- Foot of a welding robot arm: carries its upright first axis and takes in its leads. 500 a year.
- Datum: floor on that axis, y backward, mm.
- Floor: M16 anchors at (±188, ±145) and (±145, ±188); 10 mm pins at (±166, ±166).
- Reducer: 176 mm output face at z 90, nine M12 from below on a 140 circle; a fixed cable sleeve with a 66 mm collar in the middle. Old grease must drain out.
- Turning above it: 199 across from z 96, 250 from z 102 with its screw heads, 274 from z 135, 342 from z 168, turret from z 194: 398 across, with a 38 mm wide lug out to radius 231 that meets the buffers.
- Two stop buffers on M10 studs at (±27, 224, 204), facing sideways and 15° forward, 13 kN each.
- Connector plate 186 × 156 at y 246; M5 at x ±86, z 16, 85 and 154.
- Floor cover: six M4 on a 354 circle.
- Setting pin of the first axis: 6 mm, upright at (-135, 135), into a hole from z 189.
- Cable bridge: two M5 from below at (±34, 118, 26). Earth: two M4 behind the connector plate at (±28, 190.5, 104), facing back.
- Peak 3.5 kN m tilting, 2.45 twisting.

Weight costs nothing at the floor and stiffness helps, so this is grey iron, sand cast with one core that forms the cable room from below.

The load path is short: a drum, about 17 mm thick at its foot, with a deck across it. The reducer's seat is a raised boss milled to z 90, with 20 mm of iron under the nine M12 screws. Twisting puts 2,450 / 0.07 / 9 = 3.9 kN on each. Tilting pulls 3,500 / 0.376 = 9.3 kN on an outer pair of anchors, or 4.7 kN apiece.

Four corner pads, 4 mm high, carry the foot, so the rest of it stays off the floor and the floor cover has room between them. The drum's top is bored to 346 mm, 2 mm clear of the turntable all round.

Behind the drum a box takes the connector plate, and its roof carries the post for both buffers, tied to the drum by a 50 mm web. A drilled gallery leads old grease from under the reducer to a plug outside.

CAD program (build123d, mm):

```python
"""Base."""

import math
from dataclasses import dataclass, replace
from functools import cache
from build123d import *

RIGHT, BACK, UP = Vector(1, 0, 0), Vector(0, 1, 0), Vector(0, 0, 1)
LEFT, FRONT, DOWN = -RIGHT, -BACK, -UP
LEAD_IN, CAST_EDGE = 0.5, 2.5
DRAFT = math.tan(math.radians(1.2))
PITCH = {3: 0.5, 4: 0.7, 5: 0.8, 6: 1, 8: 1.25, 10: 1.5, 12: 1.75, 36: 1.5}
FINE = 1  # pitch of the grease plug
TAP_DRILL = {3: 2.5, 4: 3.3, 5: 4.2, 6: 5, 8: 6.8, 10: 8.5, 12: 10.2, 36: 34.5}
CLEARANCE = {3: 3.4, 4: 4.5, 5: 5.5, 6: 6.6, 8: 9, 10: 11, 12: 13.5}
HEAD = {3: 5.5, 4: 7, 5: 8.5, 6: 10, 8: 13, 10: 16, 12: 18}  # ISO 4762
DRILL_POINT = 140


@dataclass(frozen=True)
class Reducer:
    """Reducer with its output bearing. The output face is z = 0, the unit lies toward -z."""
    rim: float  # diameter of the case's flange
    pilots: tuple  # diameters before and behind the flange
    depths: tuple  # from the output face: front of the case, both faces of the flange, back of the case
    case_screws: tuple  # circle, count, thread
    output: float
    output_screws: tuple
    bore: float
    ratio: float
    input: float = 0  # hollow units: diameter of the input sleeve


RV100C = Reducer(250, (199, 199), (6, 22, 45, 73), (233, 14, 10), 176, (140, 9, 12), 62, 36.75, input=102)


@dataclass(frozen=True)
class Stage:
    """Spur stage that leaves the middle of a joint free for the cables."""
    module: float
    teeth: tuple  # pinion, centre gear
    width: float
    screws: tuple  # circle, count, thread, length
    pinion_hub: tuple  # diameter, from and to along the motor's shaft
    sleeve: tuple  # outside, bore
    seal: tuple

    @property
    def centres(self):
        return self.module * sum(self.teeth) / 2

    @property
    def gear_tip(self):
        return self.module * (self.teeth[1] / 2 + 1)


J1_STAGE = Stage(1.5, (28, 103), 16, (88, 6, 5, 20), (36, 18, 33.5), (58, 50), (58, 72, 8))
CORD = 2.5  # of all O-rings
GROOVE = (3.4, 1.9)  # width, depth
RING_BORE = {"Turret": 272, "J1 motor": 116, "J1 output": 106, "J2 output": 80, "J3 output": 60, "J4 output": 64, "J4 case": 72}
FOOT, FOOT_CLIP, FOOT_H = 216, 151, 30  # half sizes of the clipped square
PAD_FROM, PAD_H = 115, 4
ANCHOR, ANCHOR_D, LOCATOR, LOCATOR_D = (188, 145), 17.5, 166, 10
DRUM_R, DRUM_H, DRUM_WALL = 184, 192, 16
DECK = (68, 88)
J1_OUT = 90
BOX_X, BOX_Y, BOX_Z = 97, 246, 168  # connector box
BOX_ROOM = (78, 192, 16, 154)  # half width, front, floor, roof
PASSAGE_X = 62
BUFFER_STUD = (10, 16)
BUFFER_R, BUFFER_ANGLE, BUFFER_OFF, BUFFER_Z = 223, 15, 32, 204  # each buffer is a tangent at that angle from the back, and starts so far before it
STOP_Y, STOP_TOP, STOP_WEB = (202, 245), 226, (50, 188)  # the post between the buffers; width and top of its web to the drum
ZERO_PIN, ZERO_PIN_R, ZERO_PIN_ANGLE, ZERO_RIB = 6, 191, 135, (22, 189)  # setting pin of J1; diameter and top of the rib that takes it
SUMP, DRAIN_D, DRAIN_R, DRAIN_Z, DRAIN_ANGLE = (102, 2), 8, 44, 78, 160  # under the J1 reducer, and the gallery from there to the outside
PLATE, PLATE_Z = (186, 156, 4), 85
BASE_EARTH, SCREEN_EARTH = (28, BOX_ROOM[1] - 1.5, 104), (-28, BOX_ROOM[1] - 1.5, 104)
BRIDGE = (84, 16, 3)
BRIDGE_HOLES = 68
BASE_BRIDGE, FLOOR_COVER = (0, 118, 26), (368, 1)
TABLE_D = 342
TABLE_UNDER = 168
COVER_WALL = 3
ARM_BRIDGES = [(-277, 0, 143), (-264, 0, 574)]
FORK_EARTH = (-58, 92, 28)


def level(z):
    return Plane.XY.offset(z)


def across(y):
    """Sketch plane with x to the right and z up; it looks to the front."""
    return Plane.XZ.offset(-y)


def seat(at, out, turn=0):
    """A mounting plane through a point, with z along out."""
    x = UP.cross(out) * math.copysign(1, out.X) if abs(out.X) > 1e-6 else RIGHT
    return Plane(at, x.rotate(Axis((0, 0, 0), out), turn), out)


def polar(r, angle):
    return r * math.cos(math.radians(angle)), r * math.sin(math.radians(angle))


def spots(plane, points):
    return tuple(plane.from_local_coords((*p, 0)) for p in points)


def bolt_circle(plane, circle, count, start=None):
    start = 180 / count if start is None else start
    return spots(plane, [polar(circle / 2, start + k * 360 / count) for k in range(count)])


def corners(u, v):
    return [(u, v), (-u, v), (-u, -v), (u, -v)]


def outline(points, radius=0):
    """A closed polygon; a third number on a point is the radius of that corner."""
    with BuildSketch() as sketch:
        with BuildLine():
            Polyline([p[:2] for p in points], close=True)
        make_face()
        for p in points:
            if r := p[2] if len(p) > 2 else radius:
                fillet(sketch.vertices().sort_by_distance(p[:2])[0], r)
    return sketch.face()


def prism(face, plane, length, taper=0):
    with BuildPart() as part:
        placed = plane * face
        way = plane.z_dir * math.copysign(1, length)
        extrude(placed if placed.normal_at().dot(way) > 0 else -placed, abs(length), taper=taper)
    return part.solid()


def turned(profile, plane=Plane.XY):
    """A profile of (radius, height) revolved about the plane's z."""
    with BuildPart() as part:
        revolve(Plane(plane.origin, plane.x_dir, -plane.y_dir) * outline(profile), Axis(plane.origin, plane.z_dir))
    return part.solid()


def boss(at, out, d, length, draft=0.0):
    """A round boss whose top face is at the point and looks along out."""
    return turned([(0, 0), (d / 2, 0), (d / 2 + draft * length, -length), (0, -length)], seat(at, out))


def oblong(a, b, width):
    with BuildSketch() as sketch:
        SlotCenterPoint((Vector(a) + Vector(b)) / 2, b, width)
    return sketch.face()


def rectangle(u0, u1, v0, v1, radius=0):
    return outline([(u0, v0), (u1, v0), (u1, v1), (u0, v1)], radius)


@dataclass(frozen=True)
class Holes:
    """Like holes whose mouths look along out. kind: drill, ream, tap, or flat for a counterbore."""
    kind: str
    d: float
    depth: float
    points: tuple
    out: Vector
    through: bool = False
    fine: bool = False

    @property
    def pitch(self):
        return FINE if self.fine else PITCH.get(self.d, 0)

    @property
    def drill(self):
        return {"tap": self.d - FINE if self.fine else TAP_DRILL.get(self.d), "ream": round(self.d, 1) - (0.2 if self.d >= 4 else 0.1)}.get(self.kind, self.d)

    @property
    def drill_depth(self):
        spare = {"tap": math.ceil(2.5 * self.pitch), "ream": 1}.get(self.kind, 0)
        return self.depth if self.through else self.depth + spare

    def solids(self):
        profile = [(0, 0), (self.d / 2, 0), (self.d / 2, -self.depth)]
        if self.drill_depth > self.depth:
            profile += [(self.drill / 2, -self.depth), (self.drill / 2, -self.drill_depth)]
        point = 0 if self.through or self.kind == "flat" else self.drill / 2 / math.tan(math.radians(DRILL_POINT / 2))
        hole = turned([*profile, (0, -self.drill_depth - point)])
        return [seat(p, self.out) * hole for p in self.points]


@dataclass(frozen=True)
class Bore:
    """A stepped bore, widest first. A step is (diameter, depth), and a seat has a lead-in as its third number."""
    at: tuple
    out: Vector
    steps: tuple

    def solids(self):
        profile, top = [(0, 0)], 0
        for d, depth, *lead in self.steps:
            profile += [(d / 2 + lead[0], -top), (d / 2, -top - lead[0])] if any(lead) else [(d / 2, -top)]
            profile.append((d / 2, -depth))
            top = depth
        return [turned([*profile, (0, -top)], seat(self.at, self.out))]


@dataclass(frozen=True)
class Groove:
    """Face groove for an O-ring of that bore."""
    at: tuple
    out: Vector
    bore: float

    def solids(self):
        r, (width, depth) = (self.bore + CORD) / 2, GROOVE
        return [turned([(r - width / 2, 0), (r + width / 2, 0), (r + width / 2, -depth), (r - width / 2, -depth)], seat(self.at, self.out))]


@dataclass(frozen=True)
class Screws:
    """Like screws: points lie under the heads, and grip is the way from there to the tapped face."""
    d: float
    length: float
    grip: float
    points: tuple
    out: Vector
    standard: str = "ISO4762"

    def down(self, depth):
        return tuple(Vector(p) - self.out * depth for p in self.points)

    def shifted(self, by):
        return replace(self, points=tuple(Vector(p) + by for p in self.points))

    def clear(self):
        return Holes("drill", CLEARANCE[self.d], self.grip, self.down(0), self.out, through=True)

    def sunk(self, depth, d=None):
        return Holes("flat", d or HEAD[self.d] + 1, depth, self.down(-depth), self.out)

    def tapped(self, through=0):
        fine = self.standard == "DIN906"
        depth = through or self.length - self.grip + math.ceil(2 * (FINE if fine else PITCH[self.d]))
        return Holes("tap", self.d, depth, self.down(self.grip), self.out, bool(through), fine)


def cutters(*cuts):
    return [solid for cut in cuts for solid in cut.solids()]


J1_UNIT = seat((0, 0, J1_OUT), DOWN)
PLATE_SEAT = seat((0, BOX_Y + PLATE[2], PLATE_Z), FRONT)
BUFFER_WAY = Vector(*polar(1, -BUFFER_ANGLE))
BUFFER_AT = Vector(*polar(BUFFER_R, 90 - BUFFER_ANGLE)) - BUFFER_WAY * BUFFER_OFF
BUFFER_SEATS = [seat((s * BUFFER_AT.X, BUFFER_AT.Y, BUFFER_Z), Vector(s * BUFFER_WAY.X, BUFFER_WAY.Y, DRAFT).normalized()) for s in (1, -1)]
ZERO_PIN_AT = polar(ZERO_PIN_R, ZERO_PIN_ANGLE)
BRIDGE_SEATS = {
    "base": [seat(BASE_BRIDGE, DOWN)],
    "upper arm": [seat(at, LEFT) for at in ARM_BRIDGES],
}


def output_screws(unit, mount, length, grip):
    circle, count, d = unit.output_screws
    return Screws(d, length, grip, bolt_circle(mount.offset(grip), circle, count), mount.z_dir)


def cover_screws(plane, points, d, length, grip=COVER_WALL, standard="ISO4762"):
    return Screws(d, length, grip, spots(plane.offset(grip), points), plane.z_dir, standard)


def bridge_screws(plane):
    return cover_screws(plane, [(-BRIDGE_HOLES / 2, 0), (BRIDGE_HOLES / 2, 0)], 5, 12, BRIDGE[2])


def plugs(out, d, *points):
    return Screws(d, 8, 0, tuple(map(Vector, points)), out, "DIN906")


PLATE_POINTS = [(s * (PLATE[0] / 2 - 7), k * (PLATE[1] / 2 - 9)) for s in (1, -1) for k in (-1, 0, 1)]
EARTH_WASHER = (4.3, 8, 1.5)  # DIN 6798 M4
FLOOR_POINTS = [polar(FLOOR_COVER[0] / 2 - 7, angle) for angle in range(0, 360, 60)]
J1_OUTPUT = output_screws(RV100C, J1_UNIT, 35, J1_OUT - DECK[0] - 2)
FLOOR_SCREWS = cover_screws(seat(UP * PAD_H, DOWN), FLOOR_POINTS, 4, 8, FLOOR_COVER[1], "ISO7380")
EARTHS = {"base": ("base", BASE_EARTH, BACK), "screen": ("base", SCREEN_EARTH, BACK), "fork": ("forearm", FORK_EARTH, LEFT)}
EARTH_SCREWS = {name: cover_screws(seat(at, out), [(0, 0)], 4, 10, EARTH_WASHER[2]) for name, (_, at, out) in EARTHS.items()}
PLATE_SCREWS = Screws(5, 12, PLATE[2], spots(PLATE_SEAT, PLATE_POINTS), BACK)
DRAIN_MOUTH = DRUM_R - DRAFT * (DRAIN_Z - FOOT_H)
J1_DRAIN = plugs(Vector(*polar(1, DRAIN_ANGLE)), 10, (*polar(DRAIN_MOUTH, DRAIN_ANGLE), DRAIN_Z))


def earth_seat(name):
    """Bright spot face and thread of an earth screw."""
    screw = EARTH_SCREWS[name]
    return [Holes("flat", 11, screw.grip, screw.points, screw.out), screw.tapped()]


def foot_corner(turn, height=PAD_H):
    """One of the four pads that the base stands on."""
    pad = [(PAD_FROM, FOOT), (PAD_FROM, FOOT_CLIP), (FOOT_CLIP, PAD_FROM), (FOOT, PAD_FROM), (FOOT, FOOT_CLIP), (FOOT_CLIP, FOOT)]
    return prism(outline(pad), level(PAD_H).rotated((0, 0, turn)), -height, 2)


def stop_post():
    """The abutment of the J1 buffers, on the connector box"""
    face = BUFFER_SEATS[0]
    (x0, y0, z0), (nx, ny, nz) = face.origin, face.z_dir
    plans = []
    for z in (BOX_Z, STOP_TOP):
        lean = DRAFT * (z - BOX_Z)
        flank = [(x0 - (ny * (y - y0) + nz * (z - z0)) / nx, y) for y in (STOP_Y[0] + lean, STOP_Y[1] - lean)]
        plans.append(level(z) * outline(flank + [(-x, y) for x, y in flank[::-1]]))
    width, top = STOP_WEB
    with BuildPart() as part:
        loft(plans, ruled=True)
        add(prism(rectangle(-width / 2, width / 2, DRUM_R - 12, BUFFER_R), level(BOX_Z), top - BOX_Z, 2))
    return part.solid()


@cache
def base_skin():
    octagon = [p for a, b in corners(1, 1) for p in [(a * FOOT, b * FOOT_CLIP), (a * FOOT_CLIP, b * FOOT)][::a * b]]
    with BuildPart() as part:
        add(prism(outline(octagon), level(PAD_H), FOOT_H - PAD_H, 2))
        fillet(part.edges().group_by(Axis.Z)[-1], CAST_EDGE)
        add(turned([(0, FOOT_H), (DRUM_R, FOOT_H), (DRUM_R - DRAFT * (DRUM_H - FOOT_H), DRUM_H), (0, DRUM_H)]))
        fillet(part.edges().filter_by(GeomType.CIRCLE).sort_by(Axis.Z)[0], 7)
        add([foot_corner(turn) for turn in range(0, 360, 90)])
        box = [(-BOX_X, PAD_H), (BOX_X, PAD_H), (BOX_X - 3, BOX_Z, 6), (3 - BOX_X, BOX_Z, 6)]
        add(prism(outline(box), across(BOX_Y), BOX_Y / 2))
        add(stop_post())
        add(prism(oblong(polar(DRUM_R - 8, ZERO_PIN_ANGLE), ZERO_PIN_AT, ZERO_RIB[0]), level(ZERO_RIB[1]), FOOT_H - ZERO_RIB[1], -1.2))
    return part.solid()


def base_well():
    """The room for the J1 reducer, with the boss that it stands on."""
    r, seat_r = DRUM_R - DRUM_WALL, RV100C.output / 2 + 10
    return turned([(0, J1_OUT + 4), (seat_r, J1_OUT + 4), (seat_r + 3, DECK[1], 3), (r - 4, DECK[1], 8), (r, DRUM_H + 10), (0, DRUM_H + 10)])


@cache
def base_room():
    """Cable room under the deck, and its passage to the connector box."""
    half, front, floor, roof = BOX_ROOM
    with BuildPart() as part:
        add(turned([(0, 0), (DRUM_R - DRUM_WALL, 0), (DRUM_R - DRUM_WALL - 3, DECK[0], 8), (0, DECK[0])]))
        add(prism(rectangle(-half, half, floor, roof, 8), across(BOX_Y + 10), BOX_Y + 10 - front))
        add(prism(rectangle(-PASSAGE_X, PASSAGE_X, floor, DECK[0] - 1, 8), across(front), front / 3))
        add([boss(p, DOWN, 20, DECK[0], 2 * DRAFT) for p in bridge_screws(BRIDGE_SEATS["base"][0]).tapped().points], mode=Mode.SUBTRACT)
    return part.solid()


J1_COLLAR = (J1_STAGE.sleeve[0] + 8, 12)
J1_SLEEVE_Z = J1_OUT - SUMP[1] - J1_COLLAR[1]
FOOT_CUTS = [
    Holes("drill", ANCHOR_D, FOOT_H, spots(level(0), corners(*ANCHOR) + corners(*ANCHOR[::-1])), DOWN, through=True),  # for M16 anchors
    Holes("ream", LOCATOR_D, FOOT_H, spots(level(0), corners(LOCATOR, LOCATOR)), DOWN, through=True),
]
BASE_CUTS = [
    Bore((0, 0, DRUM_H), UP, ((TABLE_D + 4, DRUM_H - TABLE_UNDER + 3),)),
    Bore((0, 0, J1_OUT + 4), UP, ((RV100C.output, 4, LEAD_IN), (SUMP[0], 4 + SUMP[1]), (J1_COLLAR[0], J1_OUT + 4 - J1_SLEEVE_Z, LEAD_IN),
                                  (J1_STAGE.sleeve[1] + 6, J1_OUT + 5 - DECK[0]))),
    Groove((0, 0, J1_OUT), UP, RING_BORE["J1 output"]), FLOOR_SCREWS.tapped(), *earth_seat("base"), *earth_seat("screen"),
    J1_OUTPUT.sunk(3, 22), bridge_screws(BRIDGE_SEATS["base"][0]).tapped(), PLATE_SCREWS.tapped(),
    Holes("ream", ZERO_PIN, 2 * ZERO_PIN, spots(level(ZERO_RIB[1]), [ZERO_PIN_AT]), UP),
    Holes("drill", DRAIN_D + 2, J1_OUT - SUMP[1] - DRAIN_Z + DRAIN_D / 2 + 1, spots(level(J1_OUT - SUMP[1]), [polar(DRAIN_R, DRAIN_ANGLE)]), UP),
]
DRAIN_STEP = (DRAIN_MOUTH - DRAIN_R) / 2
BASE_SIDE_CUTS = [
    Holes("drill", J1_DRAIN.tapped().drill, DRAIN_STEP, J1_DRAIN.points, J1_DRAIN.out), J1_DRAIN.tapped(),
    Holes("drill", DRAIN_D, DRAIN_STEP - DRAIN_D / 4, J1_DRAIN.down(DRAIN_STEP), J1_DRAIN.out, through=True),
    *(Screws(*BUFFER_STUD, 0, (plane.origin,), plane.z_dir).tapped() for plane in BUFFER_SEATS),
]

with BuildPart() as part:
    add(base_skin())
    add([base_well(), base_room()], mode=Mode.SUBTRACT)
    add(cutters(*BASE_CUTS, *BASE_SIDE_CUTS, *FOOT_CUTS, J1_OUTPUT.clear()), mode=Mode.SUBTRACT)

result = part.part
```
